- This crank compresses a breaker's closing springs as its camshaft is wound, and turns the camshaft when they are let go.
- Datum: the camshaft's axis, at the outer face of its end bearing.
- The shaft's end is 20 mm thick with two flats 16 mm apart, and reaches 11.8 mm out. A 4 mm cross hole runs parallel to the flats, 7 mm out.
- The bearing's inner ring is 27 mm across. Its housing, 42 mm inside and 56 mm outside, stands 1 mm proud of the datum.
- A crank pin with a 15 mm seat stands 25 mm from the axis, at 77° to the flats.
- The springs' pushers turn on that pin from 13.3 mm out. The springs' seat never comes nearer the pin than 57 mm.
- Load: up to 1,260 N on the pin, 19 mm out; peak torque 23 N m. A closing takes about 50 ms.
- 1,000 a year.

The load hangs outside the bearing, so the crank should be short along the shaft yet stiff. It is milled from C45 flat bar, with a 10 mm web that fills most of the room: 1 mm clear of the housing and 1.3 mm clear of the pushers.

- **Boss:** a 26 mm boss, 2 mm high, reaches into the housing and touches only the bearing's inner ring. Without it the web would lie on the housing.
- **Flats:** the bore is broached to the shaft's two flats, so no key is needed. Each loaded half flat takes 23,000 / (2 x 4) = 2.9 kN on 71 mm², about 40 MPa on average. The 4 mm cross pin holds the crank endways.
- **Outline:** two rounds, 36 mm at the shaft and 28 mm at the pin, joined by tangents. They leave 6.5 mm round the pressed pin and 8.8 mm between the holes. With the pin farthest from the springs, the hub reaches 25 + 18 = 43 mm toward their seat, 14 mm short of it.

CAD program (CadQuery, mm):

```python
"""Spring crank. x runs outward along the camshaft's axis; the datum, the bearing's outer face, is at x = 59."""

import math
import cadquery as cq

RUN = 0.08
CAM_FLATS = 16
BEARING_X = 47
THROW = 25
THROW_ANGLE = 77


def polar(centre, radius, angle):
    return centre[0] + radius * math.cos(math.radians(angle)), centre[1] + radius * math.sin(math.radians(angle))


def heading(a, b):
    return math.degrees(math.atan2(b[1] - a[1], b[0] - a[0]))


O = (0, 0)


def along_x(x0):
    """A workplane in (y, z) at x0."""
    return cq.Workplane("YZ", origin=(x0, 0, 0))


def double_d(plane, d, across):
    r, v = d / 2, across / 2
    u = math.sqrt(r**2 - v**2)
    return (
        plane.moveTo(-u, -v)
        .lineTo(u, -v)
        .threePointArc((r, 0), (u, v))
        .lineTo(-u, v)
        .threePointArc((-r, 0), (-u, -v))
        .close()
    )


def lever(plane, a, radius_a, b, radius_b):
    """Two round ends and their tangents."""
    way, flare = heading(a, b), math.degrees(math.acos((radius_a - radius_b) / math.dist(a, b)))
    tail = [polar(a, radius_a, way + t) for t in (flare, 180, -flare)]
    tip = [polar(b, radius_b, way + t) for t in (-flare, 0, flare)]
    return (
        plane.moveTo(*tail[0])
        .threePointArc(tail[1], tail[2])
        .lineTo(*tip[0])
        .threePointArc(tip[1], tip[2])
        .close()
    )


CRANK_WEB_X = (BEARING_X + 14, BEARING_X + 24)
BOSS_X = BEARING_X + 12

throw = polar(O, THROW, THROW_ANGLE)

web = lever(along_x(CRANK_WEB_X[0]), O, 18, throw, 14).extrude(CRANK_WEB_X[1] - CRANK_WEB_X[0])
boss = along_x(BOSS_X).circle(26 / 2).extrude(CRANK_WEB_X[0] - BOSS_X)

cam_bore = double_d(along_x(BOSS_X), 20 + RUN, CAM_FLATS + RUN).extrude(CRANK_WEB_X[1] - BOSS_X)
throw_bore = along_x(BOSS_X).center(*throw).circle(15 / 2).extrude(CRANK_WEB_X[1] - BOSS_X)
cross_hole = cq.Workplane("XZ", origin=(sum(CRANK_WEB_X) / 2, 0, 0)).circle(4 / 2).extrude(20, both=True)

result = web.union(boss).cut(cam_bore).cut(throw_bore).cut(cross_hole)
```
